This arm carries the round pivot of a pillar drill's table, and tilts on the bracket behind it. Datum: the tilt axis where it meets the bracket's upright face.

- Bracket: face 200 wide, 180 high; socket 92 mm, 40 deep; ring-shaped T-slot for M12 bolts on a 140 mm circle. A groove in the socket's floor, 30 mm above the axis, limits an 8 mm pin to 45 degrees each way.
- At level, a 9.5 mm index pin comes through the bracket 26 mm behind the face, from the right, 25 degrees below horizontal, aimed at the axis.
- Table pivot: 76 mm, upright, 254 mm in front of the face; its shoulder, with a 3 mm root radius, rests 70 mm above the axis.
- A 22 mm split cotter clamps the pivot. It lies crosswise, 39.5 mm in front of the pivot's axis and 28 below the shoulder.
- Load: 12 kN down, up to 200 mm off the pivot's axis, plus 200 kg of work.
- Wet with coolant; 300 a year.

The load hangs far out from the bracket, so the piece is a short, deep cantilever. I sand cast it in grey iron, moulded upright and parted through the tilt axis, with 1 degree of draft.

The arm is a box open underneath: 85 mm wide, with sides about 16 mm thick and an 18 mm top. Its underside slopes, so that it is deepest at the flange. With 12 kN standing 200 mm beyond the pivot, the highest bending tension in the arm is about 35 MPa, in the top where the hollow ends near the boss.

The flange is 24 mm thick, and its front is milled flat on both sides of the arm, so that the four nuts seat squarely. A spigot 38 mm long centres it in the socket and holds the stop pin and the index hole.

The boss gives the pivot 107 mm of bore, with a 3 mm chamfer that clears the table's root radius. It is drawn out 12 mm toward the front, which leaves about 17 mm of iron in front of the cotter that pushes against it.

The part in FreeCAD (millimetres):

```python
"""Table support. The origin is on the column's axis, level with the tilt axis and 196 mm behind the bracket's face; the front is toward -y."""

import FreeCAD as App
import Part
from FreeCAD import Vector
from math import radians, sin, tan

RIGHT = Vector(1, 0, 0)
BACK = Vector(0, 1, 0)
FRONT = Vector(0, -1, 0)
UP = Vector(0, 0, 1)
DOWN = Vector(0, 0, -1)
HERE = App.Placement()


def at(x, y, z, way=UP):
    """A place whose z axis points that way; its x axis is the machine's x, or y if it points sideways."""
    x_dir = BACK if way.x else RIGHT
    return App.Placement(Vector(x, y, z), App.Rotation(x_dir, way.cross(x_dir), way, "ZXY"))


def oblong(u0, u1, v0, v1):
    """The corners of a rectangle."""
    return [(u0, v0), (u1, v0), (u1, v1), (u0, v1)]


RUN = 0.05
CLEARANCE = {3: 3.4, 4: 4.5, 5: 5.5, 6: 6.6, 8: 9, 10: 11, 12: 13.5, 16: 17.5}
DRAFT, STOCK, HEAVY_STOCK = 1, 3, 4  # of the sand castings: degrees, and the metal left for machining
REACH = 450  # spindle axis to column axis
BRACKET_TOP = 90
BRACKET_HALF = 100
TILT_Y = -196
TILT_FLANGE = 24
TILT_SPIGOT = 92
TILT_SOCKET = 40
TILT_CIRCLE = 140
TILT_FACE = at(0, TILT_Y, 0, FRONT)
NUT_PAD = 48
SPIGOT_PROFILE = [(0, 2 - TILT_SOCKET), ((TILT_SPIGOT - RUN) / 2 - 1, 2 - TILT_SOCKET), ((TILT_SPIGOT - RUN) / 2, 3 - TILT_SOCKET), ((TILT_SPIGOT - RUN) / 2, 0), (TILT_CIRCLE, 0)]
TILT_BOLT_ANGLES = (-25, 205, 25, 155)
STOP_PIN = 8
TILT_STOP_R = 30
TILT_BOLTS = [TILT_FACE * App.Placement(Vector(0, 0, 0), App.Rotation(UP, a)) * at(TILT_CIRCLE / 2, 0, 0) for a in TILT_BOLT_ANGLES]
INDEX_ANGLE = 25
INDEX_R = 108
INDEX_D = 9.5
INDEX_DEPTH = 84
INDEX_AT = App.Placement(Vector(0, TILT_Y + 26, 0), App.Rotation(BACK, INDEX_ANGLE)) * at(INDEX_R, 0, 0, RIGHT)
PIVOT_D, PIVOT_BOSS, PIVOT_LOW, PIVOT_TOP = 76, 112, -37, 70
PIVOT_SWELL = 12
PIVOT_ROOT = 3
COTTER_D = 22
COTTER_Y = 39.5
COTTER_DROP = 28
PIVOT_CLAMP = at(0, -REACH - COTTER_Y, PIVOT_TOP - COTTER_DROP, RIGHT)
COTTER_MOUTH = 26.5
COTTER_HALF = 18
TILT_PIN = TILT_FACE * at(0, TILT_STOP_R, 2 - TILT_SOCKET, DOWN)


def outline(points, r=0):
    """A polygon as a face; a third number rounds that corner, r all the others."""
    corners = []
    for i, p in enumerate(points):
        here = Vector(p[0], p[1], 0)
        before = Vector(points[i - 1][0], points[i - 1][1], 0) - here
        after = Vector(*points[(i + 1) % len(points)][:2], 0) - here
        before.normalize()
        after.normalize()
        radius = p[2] if len(p) > 2 else r
        if radius:
            half = before.getAngle(after) / 2
            run = radius / tan(half)
            middle = (before + after).normalize() * (radius / sin(half) - radius)
            corners.append([here + before * run, here + middle, here + after * run])
        else:
            corners.append([here])
    edges = []
    for i, corner in enumerate(corners):
        if len(corner) == 3:
            edges.append(Part.Arc(*corner).toShape())
        edges.append(Part.LineSegment(corner[-1], corners[(i + 1) % len(corners)][0]).toShape())
    return Part.Face(Part.Wire(edges))


def prism(points, z0, z1, place=HERE, r=0):
    """Extrudes a list of corners from z0 to z1 at the place."""
    section = outline(points, r).translated(Vector(0, 0, z0))
    return section.extrude(Vector(0, 0, z1 - z0)).transformed(place.toMatrix())


def lean(height):
    return abs(height) * tan(radians(DRAFT))


def tapered(u0, u1, low, parting, high, r=0):
    """The corners of a section that draws both ways from the parting."""
    down, up = lean(parting - low), lean(high - parting)
    return [(u0 + down, low, r), (u1 - down, low, r), (u1, parting, 0), (u1 - up, high, r), (u0 + up, high, r), (u0, parting, 0)]


def moulded(x0, x1, y0, y1, low, parting, high, r):
    """A block that draws both ways from the parting; r rounds its edges along y."""
    along = prism(tapered(x0, x1, low, parting, high, r), -y1 - 1, -y0 + 1, FACING)
    return along.common(prism(tapered(y0, y1, low - 1, parting, high + 1), x0 - 1, x1 + 1, ACROSS))


def inside_corners(solid):
    """The edges at which two faces meet in a sharp hollow corner."""
    corners = []
    for edge in solid.Edges:
        faces = solid.ancestorsOfType(edge, Part.Face)
        if len(faces) == 2 and edge.Length > 0.01:
            middle = edge.valueAt(edge.getParameterByLength(edge.Length / 2))
            a, b = (face.normalAt(*face.Surface.parameter(middle)).normalize() for face in faces)
            if a.getAngle(b) > radians(12) and solid.isInside(middle + (a - b).normalize() * 0.1, 1e-6, False):
                corners.append(edge)
    return corners


def spun(points, place=HERE, angle=360):
    """Revolves a section of (radius, z) corners about the z axis of the place."""
    section = outline(points).transformed(FACING.toMatrix())
    return section.revolve(Vector(0, 0, 0), UP, angle).transformed(place.toMatrix())


def bore(d, z0, z1, place=HERE):
    return Part.makeCylinder(d / 2, abs(z1 - z0), Vector(0, 0, min(z0, z1))).transformed(place.toMatrix())


def drilled(d, depth, place=HERE):
    """A blind hole down the z axis of the place, which ends in the drill's point."""
    return spun([(0, 0), (d / 2, 0), (d / 2, -depth), (0, -depth - 0.3 * d)], place)


def lead_in(d, place, size):
    """The chamfer at the mouth of a bore down the z axis of the place."""
    return spun([(0, 0), (d / 2 + size, 0), (d / 2, -size), (0, -size)], place)


ACROSS = at(0, 0, 0, RIGHT)  # sections drawn in y and z, extruded along x
FACING = at(0, 0, 0, FRONT)  # sections drawn in x and z, extruded toward the front


def support_pattern():
    """Moulded upright, and parted through the tilt axis."""
    nose, face = -REACH - PIVOT_SWELL, TILT_Y - TILT_FLANGE
    flank = [(PIVOT_BOSS / 2, PIVOT_LOW, 3), (PIVOT_BOSS / 2 + lean(PIVOT_LOW), 0, 0), (PIVOT_BOSS / 2 - 0.7, PIVOT_TOP + STOCK, 0)]
    boss = [(0, PIVOT_LOW), *flank, (0, PIVOT_TOP + STOCK)]
    plate = moulded(-BRACKET_HALF - 0.5, BRACKET_HALF + 0.5, face - STOCK, TILT_Y + HEAVY_STOCK, -BRACKET_TOP, 0, BRACKET_TOP, 10)

    # the arm, with a sloping belly and its long edges rounded, but not at the parting
    arm = prism(tapered(-42.5, 42.5, -BRACKET_TOP, 0, PIVOT_TOP - 6), -TILT_Y, REACH, FACING)
    arm = arm.cut(prism([(TILT_Y, -88), (TILT_Y, -BRACKET_TOP), (-REACH, -BRACKET_TOP), (-REACH, PIVOT_LOW + 22)], -50, 50, ACROSS))
    arm = arm.makeFillet(8, [e for e in arm.Edges if e.Length > 200 and abs(e.CenterOfMass.z) > 1])

    # the pivot boss, longer toward the nose
    back = spun(boss, at(0, -REACH, 0), 180)
    middle = prism([*flank, *((-x, z, r) for x, z, r in flank[::-1])], REACH, -nose, FACING)
    front = spun(boss, App.Placement(Vector(0, nose, 0), App.Rotation(UP, 180)), 180)
    pivot = middle.fuse([back, front]).removeSplitter()
    lug = moulded(-17, 17, nose - PIVOT_BOSS / 2 - 7, nose, -8, 0, 24, 4)

    part = plate.fuse(arm).removeSplitter()
    part = part.fuse(pivot).removeSplitter()
    part = part.fuse(lug).removeSplitter().Solids[0]
    part = part.makeFillet(4, inside_corners(part))

    spigot = spun([(0, 0), (TILT_SPIGOT / 2 + 12, 0), (TILT_SPIGOT / 2 + STOCK, -9, 8), (TILT_SPIGOT / 2 + STOCK, -2 * TILT_SOCKET), (0, -2 * TILT_SOCKET)], TILT_FACE)
    part = part.fuse(spigot)
    return part.common(prism(tapered(-2 * REACH, TILT_Y + TILT_SOCKET + 2, -BRACKET_HALF, 0, BRACKET_HALF), -REACH, REACH, ACROSS))


def support_core():
    top = PIVOT_TOP - 24
    core = prism(oblong(-26, 26, 72 - REACH, TILT_Y - TILT_FLANGE - 10), -BRACKET_TOP, top, r=12)
    return core.makeFillet(8, [e for e in core.Edges if abs(e.CenterOfMass.z - top) < 0.01])


face = TILT_Y - TILT_FLANGE
cuts = [support_core()]
cuts.append(spun([*SPIGOT_PROFILE, (SPIGOT_PROFILE[-1][0], -50), (0, -50)], TILT_FACE))
for side in (-1, 1):
    cuts.append(prism(oblong(side * NUT_PAD, side * 2 * BRACKET_HALF, face - 16, face), -BRACKET_TOP, BRACKET_TOP))
cuts.append(bore(PIVOT_D, PIVOT_LOW, PIVOT_TOP, at(0, -REACH, 0)))
half = PIVOT_BOSS / 2 + 1
cuts.append(prism(oblong(-half, half, -REACH - PIVOT_SWELL - half, -REACH + half), PIVOT_TOP, PIVOT_TOP + STOCK))
cuts.append(lead_in(PIVOT_D, at(0, -REACH, PIVOT_TOP), PIVOT_ROOT))
cuts.append(bore(COTTER_D, -COTTER_HALF, COTTER_HALF, PIVOT_CLAMP))
for side in (-1, 1):
    cuts.append(bore(COTTER_MOUTH, side * COTTER_HALF, side * PIVOT_BOSS / 2, PIVOT_CLAMP))
for place in TILT_BOLTS:
    cuts.append(bore(CLEARANCE[12], 0, TILT_FLANGE, place))
cuts.append(drilled(INDEX_D, INDEX_DEPTH, INDEX_AT))
cuts.append(drilled(STOP_PIN, 14, TILT_PIN))

part = support_pattern()
for tool in cuts:
    part = part.cut(tool)

result = part.removeSplitter()
Part.show(result)
```
